Design the right wing half of a 93 g toy airplane. Datum: the root's leading edge; x outward, y forward, z up from the underside's edges.

- Root: 94.5 mm chord, 9 mm high, to fit a saddle. It meets the left half with 3.5° of dihedral a side.
- Area at least 2.1 dm², mass at most 15 g, length under 430 mm for the carton.
- Lift in a pull-out: 2.7 N.
- A 2 x 160 mm carbon rod starts at (1.5, -10, 3), sweeps back 3.7° and dips 0.25° toward its outer end. A joiner 4.4 mm wide, pushed on from the root, covers its first 17 mm; at the root, a flat tab on it reaches 5.5 mm forward.
- Two blades of a clip, 0.8 mm thick, enter from above at x = 6, y = -48 to -39 and -74 to -65.
- Motor holder, 11 mm wide with a 17 mm flange, fitted from below. Motor axis at x = 111, z = 4.2; the motor's rear face at y = -89.5. The holder reaches about 21.5 mm ahead of that face, and its flange's upper side lies at z = 0.
- Two 1 mm leads run from motor to root, unseen from above.
- Yearly number: 100,000.

Mass decides the section. Foam at 150 g/L is moulded top side up, with the underside hollowed by up to 5.4 mm at the root. That saves about 8 g; with 23,400 mm² of plan and a mean of some 3.5 mm of foam, the half weighs about 12 g. The trailing edge is 3 mm thick because the foam needs that much.

The chord tapers from 94.5 mm to 65.5 at x = 190 and 51 at x = 302, and the tip ends at 330.5. This gives 2.34 dm².

Everything that goes in from below or from the root is a groove or pocket open to the underside, so the mould needs no slides: the rod with its joiner, the motor holder, and a 2.2 mm groove for the leads. A blister on top leaves about 3 mm of foam over the holder, and a flat pad underneath takes its flange. Two slots in the root, flared upward, receive the clip's blades.

CAD program (FreeCAD, mm):

```python
"""Right wing."""

import math
import FreeCAD as App
import Part
from FreeCAD import Vector

FOAM_DRAFT = 1.5
WALL = 1
VENT_D, VENT_DEPTH = 4.5, 0.2  # marks of the steam vents in the foam
LINE_R, CREASE_R = 0.45, 0.7  # moulded panel lines
WING_Y = -2
DIHEDRAL = 3.5
ROOT_CHORD, ROOT_THICK, ROOT_END = 94.5, 9, 21
FLAP_END, CREASE, HALF_SPAN = 190, 302, 330.5
WING_ROWS = [  # x, leading edge, trailing edge, thickness, height of the underside
    (0, 0, -ROOT_CHORD, ROOT_THICK, 0),
    (ROOT_END, 0, -ROOT_CHORD, ROOT_THICK, 0),
    (FLAP_END, -15.5, -81, 7.2, 0),
    (CREASE, -24, -75, 6, -2.8),
]
TIP_ROWS = [WING_ROWS[-1], (312, -24.5, -76.5, 5.8, -3.4), (320, -25.5, -78, 5.5, -3.9), (326, -30, -79, 4.8, -4.3), (329, -40, -79.5, 4.2, -4.6), (HALF_SPAN, -56, -79, 3.6, -4.8)]
WING_EDGE, WING_NOSE = 3, 1.5  # thickness of the trailing edge, and height of the leading edge; this foam needs 3 mm of wall behind a rounded edge
WING_CROWN = [(0.02, 0.36), (0.07, 0.68), (0.15, 0.92), (0.27, 1), (0.45, 0.85), (0.65, 0.56), (0.85, 0.23)]  # share of the chord, share of the rise
WING_TOE, WING_THIN = 0.05, 3.6  # share of the chord where the camber begins; a section this thick has none
WING_CAMBER = [(0.15, 0.65), (0.27, 1), (0.45, 0.95), (0.65, 0.64), (0.85, 0.25)]  # of the underside
HINGE_LINES = [((ROOT_END + 1, -79), (FLAP_END - 1, -68)), ((FLAP_END + 3, -68), (CREASE - 2, -62))]
FLAP_LINES, FLAP_CHORD = (66, FLAP_END + 1), 12.5
LAMP_LINE = [(318, -28), (319, -34), (321, -39), (326.5, -41)]
WING_VENTS = [(33, -85), (72, -83), (196, -74), (226, -72), (269, -70), (320, -68), (30, -57), (61, -58), (61, -33), (93, -39), (126, -42), (186, -52), (219, -52), (249, -52), (279, -51), (313, -49)]
ROOT_GAP = 0.1  # from the centre plane to each root
SPAR_D, SPAR_LENGTH, SPAR_FROM, SPAR_Y, SPAR_Z, SPAR_SWEEP, SPAR_DIP = 2, 160, 1.5, -10, 3, 3.7, 0.25  # carbon rod in a groove, under 3 mm of foam
JOINER_HALF = 2.2
JOINER_KEEL = 2.6
JOINER_GRIP = 17
JOINER_KEY_HALF, JOINER_KEY_FRONT, JOINER_KEY_THICK, JOINER_PLAY = 4, 5.5, 2, 0.05  # a flat tab under both roots keeps it from turning
LEAD_Y, LEAD_BEND, LEAD_FROM, LEAD_Z, LEAD_RISE, LEAD_GROOVE, LEAD_D = -31, 8, 3, 4.7, 0.6, 2.2, 1  # the groove of the motor leads, AWG 26
MOTOR_X, MOTOR_Y, MOTOR_Z = 111, -89.5, 4.2  # on the wing
MOTOR_L = 20
HOLDER_R = 5.45
HOLDER_FLANGE_HALF = 8.5
NACELLE_FULL = 2.4
NACELLE_ROWS = [(-84, 9.2, 11.2, 1.7), (-72, 9.5, 9.8, 3.3), (-58, 8.7, 7, 4.8), (-44, 6.8, 4, 5.4), (-31, 3.5, 2, 5.2)]  # y, half width, height, base
KEY_X = 6
KEYS = [(-50, -41), (-76, -67)]  # rear and front of the clip's blades, from the airplane's origin; the wing's datum is at y = WING_Y there
KEY_SLOT = 1


def slope(degrees):
    return math.tan(math.radians(degrees))


def between(a, b, count):
    return [a + (b - a) * k / (count - 1) for k in range(count)]


def smooth_loft(wires):
    return Part.makeLoft(wires, True, False, False, 8)


def spline(points, start, end, spots):
    """The cubic spline through the points at these parameters, with the given derivatives at its ends."""
    last = len(points) - 1
    steps = [b - a for a, b in zip(spots, spots[1:])]
    # derivatives at the inner points, for continuous curvature
    ways, shares = [start], [0]
    for k in range(1, last):
        a, b = 1 / steps[k - 1], 1 / steps[k]
        pull = (points[k] - points[k - 1]) * (3 * a * a) + (points[k + 1] - points[k]) * (3 * b * b)
        pivot = 2 * (a + b) - a * shares[-1]
        ways.append((pull - ways[-1] * a) * (1 / pivot))
        shares.append(b / pivot)
    ways.append(end)
    for k in range(last - 1, 0, -1):
        ways[k] = ways[k] - ways[k + 1] * shares[k]
    after = [points[k] + ways[k] * (steps[k] / 3) for k in range(last)]
    before = [points[k + 1] - ways[k + 1] * (steps[k] / 3) for k in range(last)]
    poles = [points[0], after[0]]
    poles += [after[k] + (after[k] - before[k]) * (steps[k - 1] / steps[k]) for k in range(1, last)]
    poles += [before[-1], points[-1]]
    curve = Part.BSplineCurve()
    curve.buildFromPolesMultsKnots(poles, [4] + [1] * (last - 1) + [4], [float(s) for s in spots], False, 3)
    return curve.toShape()


def oblong(half, rear, front, z, radius=0, x=0):
    """A level rectangle."""
    left, right = x - half, x + half
    if not radius:
        return Part.makePolygon([Vector(left, rear, z), Vector(right, rear, z), Vector(right, front, z), Vector(left, front, z), Vector(left, rear, z)])
    corners = [
        (right - radius, front - radius, 0),
        (left + radius, front - radius, 90),
        (left + radius, rear + radius, 180),
        (right - radius, rear + radius, 270),
    ]
    arcs = [Part.makeCircle(radius, Vector(cx, cy, z), Vector(0, 0, 1), turn, turn + 90) for cx, cy, turn in corners]
    edges = []
    for arc, following in zip(arcs, arcs[1:] + arcs[:1]):
        edges += [arc, Part.makeLine(arc.Vertexes[-1].Point, following.Vertexes[0].Point)]
    return Part.Wire(edges)


def drafted(half, rear, front, z, to, draft, radius=0, x=0):
    """A block with that outline at z, which widens by the draft on its way to the other height."""
    more = abs(to - z) * slope(draft)
    return Part.makeLoft([oblong(half + m, rear - m, front + m, h, radius and radius + m, x) for m, h in ((0, z), (more, to))], True, True)


def section(y, half, high, power, base=0):
    """The outline across the motor's blister at y. It leans in from the base plane by the draft."""
    lean = slope(FOAM_DRAFT) * high
    turns = [k * math.pi / 400 for k in range(401)]
    rise = [math.sin(t) ** (2 / power) if 0 < k < 400 else 0 for k, t in enumerate(turns)]
    fine = [Vector((half - lean * r) * math.copysign(abs(math.cos(t)) ** (2 / power), math.cos(t)), y, base + high * r) for t, r in zip(turns, rise)]
    run = [0]
    for a, b in zip(fine, fine[1:]):
        run.append(run[-1] + (b - a).Length)
    points = [fine[0]]
    for k in range(1, 12):
        s = run[-1] * k / 12
        i = max(j for j in range(400) if run[j] <= s)
        points.append(fine[i] + (fine[i + 1] - fine[i]) * ((s - run[i]) / (run[i + 1] - run[i])))
    points.append(fine[-1])
    pace = run[-1] / 12 / math.hypot(lean, high)
    top = spline(points, Vector(-lean, 0, high) * pace, Vector(-lean, 0, -high) * pace, list(range(13)))
    return Part.Wire([top, Part.makeLine(fine[-1], fine[0])])


def wing_crown(x, lead, trail, thick, under):
    """The upper curve of the wing's section."""
    base = lambda share: WING_NOSE + (WING_EDGE - WING_NOSE) * share
    rise = thick - base(max(WING_CROWN, key=lambda spot: spot[1])[0])
    points = [Vector(x, lead - (lead - trail) * share, under + base(share) + rise * part) for share, part in [(0, 0), *WING_CROWN]]
    points.append(Vector(x, trail + WING_EDGE / 3, under + WING_EDGE))
    spots = [0, *(math.sqrt(share) for share, _ in WING_CROWN), 1]
    return spline(points, Vector(0, 0, 2.6 * rise), (points[-1] - points[-2]) * (1 / (1 - spots[-2])), spots)


def wing_belly(x, lead, trail, thick, under):
    """The hollow lower curve of the wing's section, from behind the nose to the trailing edge."""
    camber = max(thick - WING_THIN, 0.1)
    points = [Vector(x, lead - (lead - trail) * share, under + camber * part) for share, part in [(WING_TOE, 0), *WING_CAMBER]]
    points.append(Vector(x, trail + WING_EDGE / 3, under))
    spots = [WING_TOE, *(share for share, _ in WING_CAMBER), 1]
    return spline(points, Vector(0, trail - lead, 0), (points[-1] - points[-2]) * (1 / (1 - spots[-2])), spots)


def wing_chin(x, lead, trail, thick, under):
    curve = Part.BezierCurve()
    curve.setPoles([Vector(x, lead, under + WING_NOSE), Vector(x, lead, under), Vector(x, lead - (lead - trail) * WING_TOE, under)])
    return curve.toShape()


def wing_section(*row):
    x, _, trail, _, under = row
    crown, belly = wing_crown(*row), wing_belly(*row)
    edge = Part.Arc(
        Vector(x, trail + WING_EDGE / 3, under + WING_EDGE),
        Vector(x, trail, under + WING_EDGE / 2),
        Vector(x, trail + WING_EDGE / 3, under),
    ).toShape()
    return Part.Wire([crown, edge, belly, wing_chin(*row)])


def wing_skin():
    inner = Part.makeLoft([wing_section(*row) for row in WING_ROWS], True, True)
    return inner.fuse(smooth_loft([wing_section(*row) for row in TIP_ROWS]))


def wing_edges(x):
    """The leading and the trailing edge of the wing at x."""
    a, b = next((a, b) for a, b in zip(WING_ROWS, WING_ROWS[1:]) if x <= b[0])
    return [a[k] + (b[k] - a[k]) * (x - a[0]) / (b[0] - a[0]) for k in (1, 2)]


def on_skin(skin, x, y):
    """The point and the normal of a skin's upper surface."""
    inside = Part.makeLine(Vector(x, y, -30), Vector(x, y, 30)).common(skin)
    point = max((vertex.Point for vertex in inside.Vertexes), key=lambda p: p.z)
    spot = Part.Vertex(point)
    face = min(skin.Faces, key=lambda f: f.distToShape(spot)[0])
    u, v = face.Surface.parameter(point)
    normal = face.normalAt(u, v)
    return point, normal if normal.z > 0 else normal * -1


def score(skin, spots, radius=LINE_R):
    """The cutter of a shallow round line that follows a skin's upper surface."""
    points = [point + normal * (radius / 3) for point, normal in (on_skin(skin, *spot) for spot in spots)]
    if len(points) > 2:
        curve = Part.BSplineCurve()
        curve.interpolate(points)
        path = curve.toShape()
    else:
        path = Part.makeLine(*points)
    way = path.tangentAt(path.FirstParameter)
    up = way.cross(Vector(0, 0, 1)).cross(way)
    place = App.Placement(points[0], App.Rotation(up, way.cross(up), way, "ZXY"))
    profile = Part.Wire([Part.makeCircle(radius)]).transformed(place.toMatrix())
    return Part.Wire([path]).makePipeShell([profile], True, False)


def vents(skin, spots):
    return [Part.makeCone(VENT_D / 2, VENT_D / 2 + 1, 1, point - normal * VENT_DEPTH, normal) for point, normal in (on_skin(skin, *spot) for spot in spots)]


def arch(half, top, depth):
    """An upright section with a round top, which flares on its way down."""
    flare = depth * slope(FOAM_DRAFT)
    right, left = Vector(half, top - half, 0), Vector(-half, top - half, 0)
    foot_left, foot_right = Vector(-half - flare, top - half - depth, 0), Vector(half + flare, top - half - depth, 0)
    return Part.Wire([
        Part.Arc(right, Vector(0, top, 0), left).toShape(),
        Part.makeLine(left, foot_left),
        Part.makeLine(foot_left, foot_right),
        Part.makeLine(foot_right, right),
    ])


def tunnel(outline, length, place):
    """An arch's outline, extruded along the z of its place."""
    return Part.Face(outline).extrude(Vector(0, 0, length)).transformed(place.toMatrix())


def along_x(start):
    """The place of an upright section that looks along x."""
    return App.Placement(Vector(start, 0, 0), App.Rotation(Vector(1, 1, 1), 120))


def spar_line():
    """The spar's root end on the wing, with x along the rod."""
    return App.Placement(Vector(SPAR_FROM, SPAR_Y, SPAR_Z), App.Rotation(Vector(0, 0, 1), -SPAR_SWEEP) * App.Rotation(Vector(0, 1, 0), SPAR_DIP))


def joiner_arm(play=0, deeper=0):
    """The joiner's right half with its tab, along x from the rod's end; larger and deeper, it is its pocket in the wing."""
    arm = tunnel(arch(JOINER_HALF + play, JOINER_HALF + play, JOINER_KEEL + deeper), JOINER_KEY_HALF + 1 + JOINER_GRIP + 6 * play, along_x(-JOINER_KEY_HALF - 1))
    tab = drafted(JOINER_KEY_HALF + 4 * play, 0, JOINER_KEY_FRONT + 4 * play, JOINER_KEY_THICK - JOINER_KEEL + play, -JOINER_KEEL - deeper, FOAM_DRAFT, 1)
    return arm.fuse(tab).removeSplitter()


def lead_plane():
    """The leads lie in this plane, whose origin is the corner of their way ahead of the motor."""
    return App.Placement(Vector(MOTOR_X, LEAD_Y, LEAD_Z), App.Rotation(Vector(0, 1, 0), LEAD_RISE))


def lead_groove():
    start, half, depth = MOTOR_Y + MOTOR_L + 8 - LEAD_Y, LEAD_GROOVE / 2, 4
    bend_from, bend_to = Vector(0, -LEAD_BEND, 0), Vector(-LEAD_BEND, 0, 0)
    middle = LEAD_BEND * (math.sqrt(0.5) - 1)
    path = Part.Wire([
        Part.makeLine(Vector(0, start, 0), bend_from),
        Part.Arc(bend_from, Vector(middle, middle, 0), bend_to).toShape(),
        Part.makeLine(bend_to, Vector(LEAD_FROM - MOTOR_X, 0, 0)),
    ])
    foot = half + depth * slope(FOAM_DRAFT)
    outline = [(-foot, -depth), (foot, -depth), (half, LEAD_D / 2 + 0.1), (-half, LEAD_D / 2 + 0.1), (-foot, -depth)]
    profile = Part.makePolygon([Vector(x, start, z) for x, z in outline])
    return path.makePipeShell([profile], True, False).transformed(lead_plane().toMatrix())


def wing_top_cuts():
    """The slots for the clip's keys."""
    return [drafted(KEY_SLOT / 2, rear - WING_Y - 0.2, front - WING_Y + 0.3, 0, ROOT_THICK + 1, DIHEDRAL + 0.5, 0, KEY_X + 0.3) for rear, front in KEYS]


def wing_bottom_cuts():
    """The motor pocket, the way of its leads, and the groove of spar and joiner."""
    shoulder = MOTOR_Y + MOTOR_L + WALL + 0.6
    across = lambda y: App.Placement(Vector(MOTOR_X, y, 0), App.Rotation(Vector(1, 0, 0), 90))
    return [
        tunnel(arch(HOLDER_R, MOTOR_Z + HOLDER_R, 6), MOTOR_L + 7, across(shoulder)),
        smooth_loft([
            arch(3.2, MOTOR_Z + 2.5, 5).transformed(across(shoulder - 0.5).toMatrix()),
            arch(2, MOTOR_Z + 1.2, 5).transformed(across(shoulder + 12).toMatrix()),
        ]),
        tunnel(arch(SPAR_D / 2 + 0.02, SPAR_D / 2 + 0.02, 4), SPAR_LENGTH + 1, spar_line() * along_x(-0.5)),
        joiner_arm(JOINER_PLAY, 2).transformed(spar_line().toMatrix()),
    ]


def root_cut():
    """All that lies inboard of the root, which leans by the dihedral."""
    low, high = -20, 30
    outline = [(-10, low), (ROOT_GAP + low * slope(DIHEDRAL), low), (ROOT_GAP + high * slope(DIHEDRAL), high), (-10, high), (-10, low)]
    return Part.Face(Part.makePolygon([Vector(x, -ROOT_CHORD - 10, z) for x, z in outline])).extrude(Vector(0, ROOT_CHORD + 20, 0))


def make_right_wing():
    skin = wing_skin()
    lines = [score(skin, line) for line in (*HINGE_LINES, LAMP_LINE)]
    for x in FLAP_LINES:
        trail = wing_edges(x)[1]
        lines.append(score(skin, [(x, y) for y in between(trail + FLAP_CHORD, trail + 1, 3)]))
    lead, trail = wing_edges(CREASE)
    lines.append(score(skin, [(CREASE - 0.2, lead - (lead - trail) * share) for share in (*(share for share, _ in WING_CROWN), 0.98)], CREASE_R))
    wing = skin.cut(lines + vents(skin, WING_VENTS))
    # the motor's blister, and under it the pad for the holder's flange
    blister = smooth_loft([section(y, half, top, NACELLE_FULL, base) for y, half, top, base in NACELLE_ROWS])
    wing = wing.fuse(blister.translated(Vector(MOTOR_X, 0, 0)))
    pad = smooth_loft([
        oblong(HOLDER_FLANGE_HALF + z / 10, MOTOR_Y + 4 + 2 * z, MOTOR_Y + ahead + 1, z, 1, MOTOR_X)
        for z, ahead in ((0, MOTOR_L + WALL), (WING_EDGE + 1.4, MOTOR_L + 12))
    ])
    wing = wing.fuse(pad)
    wing = wing.cut(root_cut())
    wing = wing.cut(wing_top_cuts())
    wing = wing.cut(wing_bottom_cuts())
    wing = wing.cut(lead_groove())
    return wing.removeSplitter()


result = make_right_wing()
Part.show(result)
```
